- Backbone of a prosthetic shin: carries knee, damper and shank tube, and houses board and cell.
- Datum: knee axis, z up, y to the back. It is a left leg, so x points outward.
- Knee: two needle bearings, 16 mm outside and 10 mm long, beside a gap of 34 mm for head and washers.
- Pivot caps: seated at x = ±27.3. The outer one covers the angle sensor's board, which needs two M2 threads and a 6 mm hole for its lead.
- Damper: 34 mm wide, on two M10 × 1 pins at z = −180, their heads seated at x = ±24.8.
- Tube: 30 mm, upper end at z = −223, gripped over at least 40 mm, removable.
- Straight-leg stop: 4 mm pad with its top at z = 10, then firm contact near y = −28.
- Bent-leg stop: at 130°, backed at y = −14.6. The thigh socket then folds in behind, as near as about y = 13 at z = −46.
- Rear cover: four M2.5 screws at x = ±20.2, y = 27, z = −86 and −177.
- Loads: damper 10.1 kN; 1,250 N at the toe, 161 mm ahead of the tube along a foot turned 15° outward.
- Strain gauges must read weight and toe moment.
- Room: 75 × 95 mm. Low mass. 3,000 a year.

Thin walls, pads and ribs inside a deep U call for a casting; from solid, most of a 3 kg block would become chips. I choose investment casting in A356, heat-treated to T6 before machining.

- The U opens to the back, so that damper and electronics go in from there.
- Side walls are about 3 mm beside the cell. At the damper's pins they thicken to 8 mm, which leaves 7 mm of thread.
- They keep their depth down to an 8 mm floor, which passes the toe's 200 N m into the tube clamp.
- The clamp is 40 mm outside, with a 1.5 mm slit and one M5 screw. The neck above it has two inner flats, front and back, for the gauges.
- Two ribs back the bent-leg stop; a land on the front wall takes the head's nose.
- Thrust faces are cast with 0.5 mm of stock, and bearing seats and pin threads are cut in line.

The model, in CadQuery:

```python
"""Shin frame."""

import math
import cadquery as cq

KNEE_Z = 555  # knee axis above the sole
LEAD = 0.5  # lead-in chamfers
RUN = 0.04  # clearance of the tube in its seat, added to the bore
TIGHT = 0.03  # interference of a press fit
NEST = 0.2
SHIN_ROWS = [(-215, 23, -23.5, 31, 2, 2.2), (-200, 24.3, -27, 35.5, 2.3, 2.9), (-180, 25.8, -29.5, 41.5, 2.5, 4.2), (-150, 26.2, -31, 44.5, 2.6, 4.2),
             (-120, 26.3, -32, 47, 2.6, 3.8), (-85, 26.6, -33.5, 48, 2.7, 3.8), (-45, 27, -36, 46, 3.2, 3.5), (-10, 30, -37.5, 44, 3.5, 3.2), (16, 29.6, -36.5, 44, 3.5, 3.2)]
SHIN_FOOT, SHIN_FLOOR, SHIN_WALL, RIM_Z, RIM_ROUND = SHIN_ROWS[0][0], -207, 2.2, 14.9, 1.8
CHEEK_R, CHEEK_X, CHEEK_STOCK, CHEEK_FACED = 15, 17, 0.5, -12  # thrust faces are milled back to y = CHEEK_FACED
CALF_Y, CALF_BLEND = 27, 8  # the side walls keep their depth down to the floor
CELL_WALL_X, WAIST_X, WAIST = 23.2, 22, (-72, -55)  # insides of the side walls; the inner one thickens over this run, as the socket's room makes it shallow
FLOOR_BLEND, RAMP_H, RAMP_BLEND, RIB_BLEND = 5, 6, 12, 2
CALF_EDGE = [(CHEEK_R, 0), (10.5, -20), (10, -42), (19.5, -64), (CALF_Y, -82)]  # y, z of the open back
SHELF_TOP, SHELF_T, SHELF_Y, LAND_Y, LAND_GAP = 6, 4, -12, -26.5, 0.6
GUSSET_X, GUSSET_T, GUSSET_FOOT = 9.2, 6.5, -27
PIVOT_Z, PIVOT_PAD_X, PIVOT_PAD_TOP, PIVOT_SEAT = -180, 17.8, -174, 24.8
PIVOT_THREAD = 10
PIVOT_HEAD = 14
COVER_SCREW_X, COVER_RIB_X, COVER_RIB_H = 20.2, 17.8, 6
COVER_SCREWS = [(CALF_Y, -86), (CALF_Y, -177)]  # y of the seat, z
CAP_R, CAP_LOBE_R, CAP_LOBE, CAP_WAIST_R = 14, 6.5, (-18, -2), 12
CAP_SEAT = 27.3
POINTER, POINTER_Z = (4.5, 3.5, 0.5), -134  # the small raised triangle on the front: width, height, relief
ANGLE_SCREWS = [(-10.9, 3), (-10, -5.3)]
WIRE_HOLE = 6
HUB_R = 10
NOSE_UNDER = 10
BEARING_D = 16
BEARING_L = 10
STOP = (30, 15, 3)
CELL_Z = -128.5
STOP_PLATE_T = 1.6
GUSSET_Y = -HUB_R - STOP[2] - STOP_PLATE_T
GAUGE_Y = 12
TUBE_D = 30
TUBE_FOOT = 227
TUBE_L = 105
CLAMP_D, CLAMP_FOOT, CLAMP_STOP, NECK_BORE = 40, -266, TUBE_FOOT + TUBE_L - KNEE_Z, 26
NECK_FLARE = [(CLAMP_D, SHIN_FOOT - 11), (42.4, SHIN_FOOT - 2.3, 32), (45.6, SHIN_FOOT, 3.5)]  # from the clamp into the floor: diameter, z, radius
LUG_W, LUG_Y, LUG_H, PINCH_Y, PINCH_SEAT, SLIT = 20, 25.5, 14, 20, 6, 1.5
SLIT_L, SAW_D, SAW_Y = 20, 40, 33
SIDES = (-1, 1)


def sin(angle):
    return math.sin(math.radians(angle))


def cos(angle):
    return math.cos(math.radians(angle))


def tan(angle):
    return math.tan(math.radians(angle))


def turned(*corners):
    """A turned piece through (diameter, z); a third number is the radius of the arc that ends there."""
    half = cq.Workplane("XZ").moveTo(corners[0][0] / 2, corners[0][1])
    for d, z, *radius in corners[1:]:
        half = half.radiusArc((d / 2, z), radius[0]) if radius else half.lineTo(d / 2, z)
    return half.close().revolve(360, (0, 0, 0), (0, 1, 0))


def drilling(at, way, d, depth, point=True, lead=0):
    """The room that a drill leaves, from at along way."""
    tip = d / 2 / tan(70) if point else 0
    mouth = [(d + 2 * lead, 0), (d, lead)] if lead else [(d, 0)]
    hole = turned((0, 0), *mouth, (d, depth), (0, depth + tip))
    return cq.Workplane(obj=hole.val().moved(cq.Plane(at, normal=way).location))


def slab(x, y, z):
    """A box between pairs of coordinates."""
    (x0, x1), (y0, y1), (z0, z1) = sorted(x), sorted(y), sorted(z)
    return cq.Workplane().box(x1 - x0, y1 - y0, z1 - z0, centered=False).translate((x0, y0, z0))


def flowing(rows):
    """Curves that pass through the rows and never overshoot them: the row at any run along them, and the whole run."""
    steps = [math.hypot(b[0] - a[0], max(abs(v - u) for u, v in zip(a[1:], b[1:]))) for a, b in zip(rows, rows[1:])]
    rates = [[(v - u) / h for u, v in zip(a, b)] for a, b, h in zip(rows, rows[1:], steps)]
    slopes = [rates[0], *([2 * p * q / (p + q) if p * q > 0 else 0 for p, q in zip(a, b)] for a, b in zip(rates, rates[1:])), rates[-1]]

    def row(s):
        k = 0
        while k < len(steps) - 1 and s > steps[k]:
            s, k = s - steps[k], k + 1
        t, h = s / steps[k], steps[k]
        return [(1 + 2 * t) * (1 - t) ** 2 * a + t * (1 - t) ** 2 * h * p + t * t * (3 - 2 * t) * b + t * t * (t - 1) * h * q
                for a, b, p, q in zip(rows[k], rows[k + 1], slopes[k], slopes[k + 1])]
    return row, sum(steps)


def even(rows, count):
    """Rows at even steps."""
    row, run = flowing(rows)
    return [row(k * run / (count - 1)) for k in range(count)]


def oval_point(angle, across, deep, full, z):
    """A point of a superellipse; full is 2 for an ellipse and 4 for a rounded box."""
    r = (abs(cos(angle)) ** full + abs(sin(angle)) ** full) ** (-1 / full)
    return cq.Vector(across * r * cos(angle), deep * r * sin(angle), z)


def closed_curve(points):
    return cq.Wire.assembleEdges([cq.Edge.makeSpline(points, periodic=True, parameters=list(range(len(points) + 1)))])


def clamp_lug():
    """A ring with the lug of its pinch screw behind."""
    return (
        cq.Workplane(origin=(0, 0, CLAMP_FOOT)).circle(CLAMP_D / 2).extrude(LUG_H)
        .union(slab((-LUG_W / 2, LUG_W / 2), (0, LUG_Y), (CLAMP_FOOT, CLAMP_FOOT + LUG_H)))
        .edges("|Z").filter(lambda e: 1 < e.Center().y < LUG_Y - 1).fillet(4.5)
        .edges("|Z and >Y").fillet(1)
    )


def shin_body():
    """Skin of frame and rear cover."""
    wires = []
    for z, half, front, back, ahead, behind in even(SHIN_ROWS, 20):
        wires.append(closed_curve([oval_point(a, half, back, behind, z) if sin(a) > 0 else oval_point(a, half, -front, ahead, z)
                                   for a in range(90, 450, 10)]))
    return cq.Workplane(obj=cq.Solid.makeLoft(wires))


def shin_room():
    """Inside of the frame: a U that opens to the back."""
    wires = []
    for z, outside, front, _, ahead, _ in even(SHIN_ROWS, 20):
        half = outside - SHIN_WALL
        nose = [oval_point(a, half, -front - SHIN_WALL, ahead, z) for a in range(180, 361, 15)]
        ways = [cq.Vector(0, way * (-front - SHIN_WALL) * math.radians(15), 0) for way in SIDES]
        back = [nose[-1], cq.Vector(half, 60, z), cq.Vector(-half, 60, z), nose[0]]
        wires.append(cq.Wire.assembleEdges([cq.Edge.makeSpline(nose, tangents=ways, parameters=list(range(len(nose))), scale=False),
                                            *(cq.Edge.makeLine(a, b) for a, b in zip(back, back[1:]))]))
    return cq.Workplane(obj=cq.Solid.makeLoft(wires))


def frame_side_view():
    """The frame seen from the side: round cheeks, the calf's edge, and a closed ring below."""
    return (
        cq.Workplane("YZ", origin=(-40, 0, 0))
        .moveTo(*CALF_EDGE[0])
        .spline(CALF_EDGE[1:], tangents=[(0, -1), (0, -1)], includeCurrent=True)
        .lineTo(CALF_Y, SHIN_FLOOR + CALF_BLEND)
        .radiusArc((CALF_Y + CALF_BLEND, SHIN_FLOOR), -CALF_BLEND)
        .lineTo(60, SHIN_FLOOR)
        .lineTo(60, SHIN_FOOT - 5)
        .lineTo(-50, SHIN_FOOT - 5)
        .lineTo(-50, CHEEK_R)
        .lineTo(0, CHEEK_R)
        .radiusArc(CALF_EDGE[0], CHEEK_R)
        .close()
        .extrude(80)
    )


def frame_rear_view():
    """The room between the side walls: thick from the floor to the damper's pivot, thin beside the cell, and a rib for the upper cover screw."""
    low, high = (COVER_SCREWS[0][1] + side * COVER_RIB_H / 2 for side in SIDES)
    foot = [(PIVOT_PAD_X, SHIN_FLOOR, FLOOR_BLEND), (PIVOT_PAD_X, PIVOT_PAD_TOP, 0)]  # x, z, radius
    top = [(CELL_WALL_X, low, RIB_BLEND), (COVER_RIB_X, low, 0), (COVER_RIB_X, high, 0), (CELL_WALL_X, high, RIB_BLEND)]
    outer = [*foot, (CELL_WALL_X, PIVOT_PAD_TOP + RAMP_H, RAMP_BLEND), *top, (CELL_WALL_X, 2 * RIM_Z, 0)]
    inner = [*foot, (WAIST_X, PIVOT_PAD_TOP + RAMP_H, RAMP_BLEND), (CELL_WALL_X, CELL_Z, 0), *top,
             (CELL_WALL_X, WAIST[0], 0), (WAIST_X, WAIST[1], 0), (WAIST_X, 2 * RIM_Z, 0)]  # toe-out loads this wall more
    corners = outer + [(-x, z, blend) for x, z, blend in inner[::-1]]
    view = cq.Workplane("XZ", origin=(0, 70, 0)).polyline([corner[:2] for corner in corners]).close().extrude(140)
    for x, z, blend in corners:
        if blend:
            view = view.edges(cq.selectors.NearestToPointSelector((x, 0, z))).fillet(blend)
    return view


def cap_outline(grow=0):
    """A disc and its lobe, with a hollow waist between them."""
    return (
        cq.Sketch()
        .circle(CAP_R + grow)
        .push([CAP_LOBE])
        .circle(CAP_LOBE_R + grow)
        .clean()
        .reset()
        .vertices(cq.selectors.BoxSelector((CAP_LOBE[0], -CAP_R, -1), (0, CAP_R, 1)))
        .fillet(CAP_WAIST_R - grow)
        .reset()
    )


def frame_hollow():
    """The room in the frame, less the pads, shelf and ribs that stand in it."""
    room = (
        shin_room()
        .intersect(frame_rear_view())
        .cut(slab((-20, 20), (-50, SHELF_Y), (SHELF_TOP - SHELF_T, SHELF_TOP)))  # shelf of the extension pad
        .cut(slab((-20, 20), (-50, LAND_Y), (SHELF_TOP, NOSE_UNDER - LAND_GAP)))  # the nose lands here once the pad has given 1.1 degrees
    )
    for side in SIDES:
        pad = (  # bearing pad
            cq.Workplane("YZ", origin=(side * (CHEEK_X - CHEEK_STOCK), -CHEEK_R - 0.5, 0))
            .slot2D(4 * CHEEK_R + 3, 2 * CHEEK_R + 2)
            .extrude(side * 20)
        )
        gusset = slab((side * GUSSET_X - GUSSET_T / 2, side * GUSSET_X + GUSSET_T / 2), (-50, GUSSET_Y), (GUSSET_FOOT, SHELF_TOP - 1))
        room = room.cut(pad).cut(gusset)
    return room


def neck_core():
    """The neck above the tube's seat, with two flats for the strain gauges."""
    return (
        cq.Workplane(origin=(0, 0, CLAMP_STOP)).circle(NECK_BORE / 2).extrude(SHIN_FLOOR - CLAMP_STOP)
        .intersect(slab((-NECK_BORE, NECK_BORE), (-GAUGE_Y, GAUGE_Y), (CLAMP_STOP, SHIN_FLOOR)))
    )


def pointer(skin):
    wide, high, relief = POINTER
    return (
        cq.Workplane("XZ")
        .polyline([(0, POINTER_Z - high / 2), (wide / 2, POINTER_Z + high / 2), (-wide / 2, POINTER_Z + high / 2)])
        .close()
        .extrude(50)
        .intersect(skin.translate((0, -relief, 0)))
    )


def frame_outside():
    skin = shin_body()
    return (
        skin
        .cut(slab((-60, 60), (-60, 60), (RIM_Z, RIM_Z + 10)))
        .faces(">Z").edges().fillet(RIM_ROUND)
        .intersect(frame_side_view())
        .union(turned((0, CLAMP_FOOT), (CLAMP_D, CLAMP_FOOT), *NECK_FLARE, (0, SHIN_FOOT)))  # the tube clamp is one with the frame
        .union(clamp_lug())
        .union(pointer(skin))
    )


# Its inside corners take the toolmaker's radius of 1 mm
frame = frame_outside().cut(frame_hollow()).cut(neck_core())

frame = frame.cut(slab((-CHEEK_X, CHEEK_X), (CHEEK_FACED, CHEEK_R), (-CHEEK_R - 2, CHEEK_R)))  # thrust faces
for side in SIDES:
    frame = (
        frame
        .cut(cq.Workplane("YZ", origin=(side * CAP_SEAT, 0, 0)).placeSketch(cap_outline(NEST)).extrude(side * 10))
        .cut(drilling((side * CAP_SEAT, 0, 0), (-side, 0, 0), BEARING_D - TIGHT, BEARING_L + 2, False, 0.3))
        .cut(drilling((side * (PIVOT_SEAT + 5), 0, PIVOT_Z), (-side, 0, 0), PIVOT_HEAD + 0.5, 5, False))
        .cut(drilling((side * (PIVOT_SEAT + 5), 0, PIVOT_Z), (-side, 0, 0), PIVOT_THREAD, 15, False))
    )
    for y, z in COVER_SCREWS:
        frame = frame.cut(drilling((side * COVER_SCREW_X, y, z), (0, -1, 0), 2.5, 6.5, False))
        frame = frame.cut(drilling((side * COVER_SCREW_X, y, z), (0, -1, 0), 2.05, 8))
for y, z in ANGLE_SCREWS:
    frame = frame.cut(drilling((CAP_SEAT, y, z), (-1, 0, 0), 2, 5.2, False))
    frame = frame.cut(drilling((CAP_SEAT, y, z), (-1, 0, 0), 1.6, 6.5))
frame = frame.cut(drilling((CAP_SEAT, *CAP_LOBE), (-1, 0, 0), WIRE_HOLE, BEARING_L + 1))
frame = frame.cut(drilling((0, 0, CLAMP_FOOT), (0, 0, 1), TUBE_D + RUN, CLAMP_STOP - CLAMP_FOOT, False, LEAD))  # for a standard 30 mm tube

# Seat, clearance and thread of an M5 pinch screw that comes from the inner side
for d, depth in ((9, 2 * LUG_W - PINCH_SEAT), (5.5, 2 * LUG_W), (5, 3 * LUG_W)):
    frame = frame.cut(drilling((-2 * LUG_W, PINCH_Y, CLAMP_FOOT + LUG_H / 2), (1, 0, 0), d, depth, False))

# the slit runs out as the saw leaves it
frame = frame.cut(
    cq.Workplane("YZ", origin=(-SLIT / 2, SAW_Y, CLAMP_FOOT)).slot2D(2 * SLIT_L + SAW_D, SAW_D, 90).extrude(SLIT)
)

result = frame
```
